To limit a gripper's spread piston to anything from 8 to 16 mm of travel, this stop is moved 8 mm by a ring with an M80 × 1 inside thread, in a 13 mm gap between the housing's front face (datum) and the head's spigot. The piston slides in the housing's 56 mm bore, its front rim, 45 to 48.9 mm across, resting 13.5 mm behind the datum; its 18 mm rod runs through the stop in an 18 × 20 × 8 bush, and a return spring 43.5 mm across, 3 mm wire, 168 N at most, needs a seat 14 mm ahead of the datum at the longest stroke. Four 8 mm posts at radius 34 mm, 90° apart, cross the gap, a 3 mm coiled spring pin, 3.25 mm across where it is free, slides through at radius 16 mm midway between two, the head leaves a 50 mm recess 4.5 mm deep, air must pass, and thrust is 1,900 N; 150 a year.

The gap less the travel leaves 5 mm for the threaded flange. A 55.9 mm sleeve reaches 5.5 mm back from it, so its end face meets the piston after 8 mm at one end of the setting and 16 mm at the other.

I turn thread, sleeve and bush seat in one chucking, from free-cutting steel, so that the rod runs true to the thread. The spring sits in a pocket between 26 and 45 mm diameter that leaves a 3 mm web. The centre stands 4 mm ahead of the flange, into the head's recess, which puts the spring's seat 14 mm ahead of the datum without lengthening the gripper.

Four 8.2 mm holes run on the posts and keep the stop from turning. A 3.5 mm hole guides the pin, and three 4 mm holes let the air in front of the piston through the web.

CAD program (CadQuery, mm):

```python
"""Stop.

z = 0 is the end face that meets the piston, and z runs toward the head; at the longest stroke this face stands 2.5 mm ahead of the housing's front face.
Names in _Z count from the housing's rear face, 67 mm behind its front face.
"""

import math
import cadquery as cq

JAWS = 8
JAW_PITCH = 360 / JAWS
JAW_ANGLES = [k * JAW_PITCH for k in range(JAWS)]
ARM_ANGLES = [a + JAW_PITCH / 2 for a in JAW_ANGLES]
STROKE = 8
STROKE_MIN = 4
PISTON_STROKE = 16  # the piston's longest travel
TAPER = STROKE / PISTON_STROKE
STOP_TRAVEL = (STROKE - STROKE_MIN) / TAPER
EDGE, LEAD_IN = 0.3, 0.5
HOUSING_L = 67
STEP_Z = 34.5
FRONT_BORE = 56
POST_ANGLES = ARM_ANGLES[1::2]
POST_R = 34
RING_L = 23
RING_THREAD = 80
STOP_FLANGE_T, STOP_DOME_D, STOP_DOME_L, STOP_WEB, STOP_PLAY = 5, 50, 4, 3, 0.1
STOP_BOSS_D, STOP_BUSH_L, STOP_HOLE, BREATHER_D = 26, 8, 8.2, 4
SPIGOT_L = RING_L - STOP_FLANGE_T - STOP_TRAVEL
RING_Z = HOUSING_L
HEAD_Z = RING_Z + RING_L
SPIGOT_Z = HEAD_Z - SPIGOT_L
PISTON_L = 12.5
PARTITION_FLANGE = 3.5
SPREAD_BOSS_L = 3
SPREAD_POCKET = 45
TUBE_D = 18
BUSH_WALL = 1
CLIP_Z = STEP_Z + PARTITION_FLANGE
SPREAD_FRONT_Z = CLIP_Z + SPREAD_BOSS_L + PISTON_L
STOP_Z = SPREAD_FRONT_Z + PISTON_STROKE  # at full stroke
STOP_FLANGE = SPIGOT_Z - STOP_FLANGE_T - STOP_Z
STOP_L = SPIGOT_Z + STOP_DOME_L - STOP_Z
GUIDE_R = 16
GUIDE_HOLE = 3.5


def polar(r, angle):
    return r * math.cos(math.radians(angle)), r * math.sin(math.radians(angle))


def broken(contour):
    """A turned contour (diameter, height, chamfer) with its chamfers worked in; a chamfer is one size or (across, along)."""
    out = []
    for k, (d, z, *size) in enumerate(contour):
        if not size:
            out.append((d, z))
            continue
        across, along = size[0] if isinstance(size[0], tuple) else size * 2
        for d2, z2, *_ in (contour[k - 1], contour[(k + 1) % len(contour)]):
            out.append((d, z + math.copysign(along, z2 - z)) if d2 == d else (d + math.copysign(2 * across, d2 - d), z))
    return out


def stop_contour():
    sleeve, dome, flange_top = FRONT_BORE - STOP_PLAY, STOP_DOME_D - STOP_PLAY, STOP_FLANGE + STOP_FLANGE_T
    seat, boss = TUBE_D + 2 * BUSH_WALL, STOP_L - STOP_BUSH_L
    return [(SPREAD_POCKET, 0, LEAD_IN), (sleeve, 0, LEAD_IN), (sleeve, STOP_FLANGE), (RING_THREAD, STOP_FLANGE, 0.7), (RING_THREAD, flange_top, 0.7),
            (dome, flange_top), (dome, STOP_L, LEAD_IN), (seat, STOP_L, LEAD_IN), (seat, boss, EDGE), (SPREAD_POCKET, boss)]


stop = (
    cq.Workplane("XZ")
    .polyline([(d / 2, z) for d, z in broken(stop_contour())])
    .close()
    .revolve(360, (0, 0), (0, 1))
)

# Seat of the return spring, round the boss that takes the bush
stop = stop.cut(
    cq.Workplane("XY").circle(SPREAD_POCKET / 2).circle(STOP_BOSS_D / 2).extrude(STOP_L - STOP_WEB)
)

flange_face = cq.Workplane("XY", origin=(0, 0, STOP_FLANGE + STOP_FLANGE_T))
dome_face = cq.Workplane("XY", origin=(0, 0, STOP_L))

stop = (
    stop.copyWorkplane(flange_face)
    .pushPoints([polar(POST_R, a) for a in POST_ANGLES])
    .cskHole(STOP_HOLE, STOP_HOLE + 2 * EDGE, 90)
    .copyWorkplane(dome_face)
    .pushPoints([polar(GUIDE_R, ARM_ANGLES[0])])
    .cskHole(GUIDE_HOLE, GUIDE_HOLE + 2 * EDGE, 90)
    .copyWorkplane(dome_face)
    .pushPoints([polar(GUIDE_R, a) for a in ARM_ANGLES[2::2]])
    .hole(BREATHER_D)
)

result = stop
```
